Thirty-two of these make the field of a servo motor's rotor, so 96,000 are needed a year.

- They sit on a steel core 100 mm in diameter and 160 mm long: eight round the core at 45°, north and south alternating, in four rows at 40 mm pitch. Each row is turned 1.25° from the next.
- A band with a 108 mm bore is wound over them. The stator's bore is 110 mm.
- The field in the gap should be about 0.95 T over the middle of a pole and fall off towards its edges, as the drive feeds sine currents.
- Together they pass 140 Nm to the core, in both directions, at up to 2,000 rpm.
- The motor is sealed, but damp can get in during assembly. The winding trips at 155 °C, and the field must survive that.

A field of 0.95 T from a layer only 4 mm thick calls for NdFeB, in a grade for 180 °C. With a remanence of about 1.2 T and 1 mm from magnet to stator, 1.2 × 4 / (4 + 1.05) gives 0.95 T.

It is brittle, so the shape is a plain arc without holes: pressed, sintered, ground on its curved faces, and nickel-coated because it rusts.

The inner face has the core's 50 mm radius, for an even film of glue. Peak torque puts 140 / 0.05 / 32 = 88 N on each piece, or 0.06 MPa over its 1,400 mm² seat.

The arc spans 40° of the 45° pitch. The next pole is 4.4 mm away, farther than the stator. Full thickness covers the middle 26°; from there it thins to 1.5 mm at the edges, which tapers the field towards a sine. At 40 mm long, four rows fill the core.

The model, in FreeCAD:

```python
"""Magnet. An arc with thinned edges; north and south alternate round the rotor"""

import FreeCAD as App
import Part
from FreeCAD import Vector
from math import cos, radians, sin

CORE_L = 160
ROTOR_D = 100
ROWS = 4
MAGNET_T = 4
MAGNET_EDGE = 1.5
MAGNET_ARC = 40
MAGNET_CROWN = 26
MAGNET_L = CORE_L / ROWS


def polar(r, angle):
    return Vector(r * cos(radians(angle)), r * sin(radians(angle)), 0)


seat, top, edge, crown = ROTOR_D / 2, ROTOR_D / 2 + MAGNET_T, MAGNET_ARC / 2, MAGNET_CROWN / 2
shoulder = ROTOR_D / 2 + MAGNET_EDGE

outline = Part.Wire([
    Part.Arc(polar(seat, -edge), polar(seat, 0), polar(seat, edge)).toShape(),
    Part.LineSegment(polar(seat, edge), polar(shoulder, edge)).toShape(),
    Part.LineSegment(polar(shoulder, edge), polar(top, crown)).toShape(),
    Part.Arc(polar(top, crown), polar(top, 0), polar(top, -crown)).toShape(),
    Part.LineSegment(polar(top, -crown), polar(shoulder, -edge)).toShape(),
    Part.LineSegment(polar(shoulder, -edge), polar(seat, -edge)).toShape(),
])

result = Part.Face(outline).extrude(Vector(0, 0, MAGNET_L))
Part.show(result)
```
